We need the shaft that ties a drone motor's spinning bell to its bearings. Put z = 0 at the top face of the upper bearing, with z up.

The bell has a 12 mm bore from z = 0 to 16.5 and must never slip upward. Below it are two 12 mm bore bearings, at z = -8 to 0 and -27.5 to -19.5, with a spacer between their inner rings. The shaft has to slide into these by hand when the motor is built. A standard 12 mm circlip under the lower bearing stops it coming out. A fixed lid lies at z = -33.5.

The propeller bolts to the bell, so drive torque doesn't pass through the shaft. Lift does: 220 N upward at 4,200 rpm. Moist air with pesticide reaches it. Make 2,400 a year.

Lift tries to draw the bell off the top, so I don't rely on a press fit alone. A 16 mm head, 3 mm thick, sits on top of the bell's boss. The lift then runs through head, shaft and circlip into the lower bearing's inner ring.

The seat in the bell is 12.04 mm, a firm press. Below z = 0 the shaft drops to 11.99 mm, so it slides through both bearings. The circlip groove is 11.5 mm across and 1.1 mm wide. Its shoulder has π/4 × (11.99² - 11.5²) = 9.0 mm², so 220 N presses on it with 24 MPa. The end stops at z = -31, 2.5 mm above the lid.

I choose 420 stainless because it resists the mist and can be hardened. The shaft is turned from bar in one chucking, which keeps head and seats true to each other, then hardened, ground on its seats and passivated. A grinding wheel can't cut a sharp corner between the seat in the bell and the head. The radius it leaves would hold the head off the boss, and the 1 mm circlip has only 0.1 mm to spare in its groove. So the seat has a relief right under the head, 2 mm wide and 0.2 mm deep. It is turned with a tip radius of 0.2 mm at most, so that its own corner stays clear of the bore's edge. That leaves 14 mm of full seat to grip the bell.

The part in OpenSCAD (millimetres):

```openscad
// Motor shaft, z up. The brief's z = 0, the upper bearing's top face, is at z = 81.5 here.

$fn = 96;

SHAFT_D = 12;
BEARING_W = 8;
BEARING_Z = [54, 73.5];
PILOT_TOP = 98;
SHAFT_PRESS = 0.04;
SHAFT_END = 50.5;
SHAFT_HEAD_D = 16;
SHAFT_HEAD_H = 3;
CIRCLIP_D = 11.5;
CIRCLIP_GROOVE = 1.1;
JOURNAL_D = SHAFT_D - 0.01;
HEAD_RELIEF_W = 2;
HEAD_RELIEF_DEPTH = 0.2;  // also the largest radius in its corner

BEARING_TOP = BEARING_Z[1] + BEARING_W;

// Rising rows of [diameter, z]
SHAFT_OUTSIDE = [
    [SHAFT_D - 1, SHAFT_END],
    [JOURNAL_D, SHAFT_END + 0.8],
    [JOURNAL_D, BEARING_TOP],
    [SHAFT_D + SHAFT_PRESS, BEARING_TOP + 0.5],
    [SHAFT_D + SHAFT_PRESS, PILOT_TOP],
    [SHAFT_HEAD_D, PILOT_TOP],
    [SHAFT_HEAD_D, PILOT_TOP + SHAFT_HEAD_H]
];

// Half section of a solid body of revolution
module half_section(outside) {
    polygon([
        [0, outside[0][1]],
        for (p = outside) [p[0] / 2, p[1]],
        [0, outside[len(outside) - 1][1]]
    ]);
}

// Half section of a groove with floor diameter d
module groove(d, z, width) {
    translate([d / 2, z]) square([3, width]);
}

rotate_extrude()
    difference() {
        half_section(SHAFT_OUTSIDE);
        groove(CIRCLIP_D, BEARING_Z[0] - CIRCLIP_GROOVE, CIRCLIP_GROOVE);
        // The grinding wheel runs out here, so that the head sits flat on the bell's boss
        groove(SHAFT_D + SHAFT_PRESS - 2 * HEAD_RELIEF_DEPTH, PILOT_TOP - HEAD_RELIEF_W, HEAD_RELIEF_W);
    }
```
